Background: a servo's third reduction stage, where a small pinion turns this wheel and the wheel turns the pinion it sits on.

Heights are from the shoulder that it rests on:
- Carrier stub, entering from below: 11 teeth, module 0.5, shift +0.4, turned down to 5.8 mm across, 1.8 mm long. It passes 0.65 N m at stall, without play or any added fastener.
- Driving pinion: 10 teeth, module 0.4, shift +0.4, 9.0 mm away, toothed from z −0.2 to 1.9. Ratio 3.5 : 1.
- On the opposite side, 11.0 mm away, stands a shaft collar 6.8 mm across.
- Another wheel turns 0.2 mm below; the ceiling is at z 2.0.
- Yearly need: 3,000.

The ratio fixes 35 teeth, and with a shift of −0.4 they run on 9.0 mm centres. The tip circle is 14.48 mm, which clears the shaft collar by 0.36.

At stall the teeth carry 0.65 / 0.007 = 93 N. With the full 1.8 mm of the stub as face width, and a Lewis factor of about 0.3, since the negative shift thins the teeth at their feet, the root sees 93 / (1.8 × 0.4 × 0.3) = 431 MPa. The core of case-hardened 16MnCr5 yields at about 600 MPa, so the teeth hold. The small pinion presses hard on the flanks, so the wheel is 16MnCr5, hobbed and case-hardened.

The hole is broached to the stub's own toothed shape. It is 0.02 mm tight across the tips and slightly tight on the flanks, so it centres, holds and drives without a key. The roots have clearance and don't fight the fit. A 120 degree countersink, 6.0 across, on the lower face finds the stub before pressing starts.

CAD program (CadQuery, mm):

```python
"""Third wheel."""

import math
import cadquery as cq

SHIFT, PRESSURE_ANGLE, BACKLASH = 0.4, 20, 0.01  # backlash of each gear; the whole train leaves 0.5 degrees of play at the output


class Gear:
    def __init__(self, module, teeth, shift, addendum, backlash=BACKLASH):
        self.module = module
        self.teeth = teeth
        self.shift = shift
        self.addendum = addendum
        self.backlash = backlash


TOPPED = 0.9  # shortened teeth, for a tip land of 0.4 module or more
THIRD_WHEEL = Gear(0.4, 35, -SHIFT, 1)
THIRD_PINION = Gear(0.5, 11, SHIFT, TOPPED)
PRESS, SLIP, LEAD_IN = 0.02, 0.02, 0.2  # interference and play on a diameter; chamfer at seats and spigots
FLANK_PRESS = 0.01
MOUTH_ANGLE = 120
THIRD_WHEEL_T = 1.8
THIRD_STUB_D = 5.8


def polar(radius, degrees):
    return radius * math.cos(math.radians(degrees)), radius * math.sin(math.radians(degrees))


def tip_d(gear):
    return gear.module * (gear.teeth + 2 * gear.addendum + 2 * gear.shift)


def root_d(gear):
    return gear.module * (gear.teeth - 2.5 + 2 * gear.shift)


def working_d(gear):
    """Where the flanks end and the rounded root begins."""
    return root_d(gear) + gear.module / 2


def base_d(gear):
    return gear.module * gear.teeth * math.cos(math.radians(PRESSURE_ANGLE))


def half_tooth(gear, d):
    """Half the angle that an involute tooth spans at diameter d."""
    pressure = math.radians(PRESSURE_ANGLE)
    here = math.acos(min(base_d(gear) / d, 1))
    at_pitch = (math.pi / 2 + 2 * gear.shift * math.tan(pressure) - gear.backlash / gear.module) / gear.teeth
    return math.degrees(at_pitch + math.tan(pressure) - pressure - math.tan(here) + here)


def toothed(gear):
    """A spur gear's outline, tooth by tooth from the one on +x."""
    foot, tip, step = working_d(gear), tip_d(gear), 360 / gear.teeth
    start = max(foot, base_d(gear))
    middle = 0.6 * start + 0.4 * tip

    def flank(d, side, k):
        return polar(d / 2, k * step + side * half_tooth(gear, d))

    outline = cq.Workplane("XY").moveTo(*flank(foot, -1, 0))
    for k in range(gear.teeth):
        if start > foot:
            outline = outline.lineTo(*flank(start, -1, k))
        outline = (
            outline.threePointArc(flank(middle, -1, k), flank(tip, -1, k))
            .threePointArc(polar(tip / 2, k * step), flank(tip, 1, k))
            .threePointArc(flank(middle, 1, k), flank(start, 1, k))
        )
        if start > foot:
            outline = outline.lineTo(*flank(foot, 1, k))
        outline = outline.threePointArc(polar(root_d(gear) / 2, (k + 0.5) * step), flank(foot, -1, k + 1))
    return outline.close()


def socket_corners(pinion, stub_d):
    """The broached hole that grips the shortened teeth of a pinion's stub, and takes the torque on their flanks."""
    step, foot, tip = 360 / pinion.teeth, working_d(pinion), stub_d - PRESS
    flank = [(root_d(pinion) / 2 + 2 * SLIP, 0.42 * step), *[(d / 2, half_tooth(pinion, d) - math.degrees(FLANK_PRESS / d)) for d in (foot, (foot + tip) / 2, tip)]]
    tooth = [(r, -a) for r, a in flank] + [(tip / 2, 0)] + flank[::-1]
    return [polar(r, k * step + a) for k in range(pinion.teeth) for r, a in tooth]


def mouth_depth(stub_d):
    """How deep the point of a socket's countersink lies."""
    return (stub_d + LEAD_IN) / 2 / math.tan(math.radians(MOUTH_ANGLE / 2))


def mouth(stub_d):
    """The countersink that leads a stub into its socket."""
    return (
        cq.Workplane("XZ")
        .polyline([(0, 0), ((stub_d + LEAD_IN) / 2, 0), (0, mouth_depth(stub_d))])
        .close()
        .revolve(360, (0, 0), (0, 1))
    )


gear = THIRD_WHEEL
thickness = THIRD_WHEEL_T
pinion = THIRD_PINION
stub_d = THIRD_STUB_D

socket = cq.Workplane("XY").polyline(socket_corners(pinion, stub_d)).close().extrude(thickness)

result = toothed(gear).extrude(thickness).cut(socket).cut(mouth(stub_d))
```
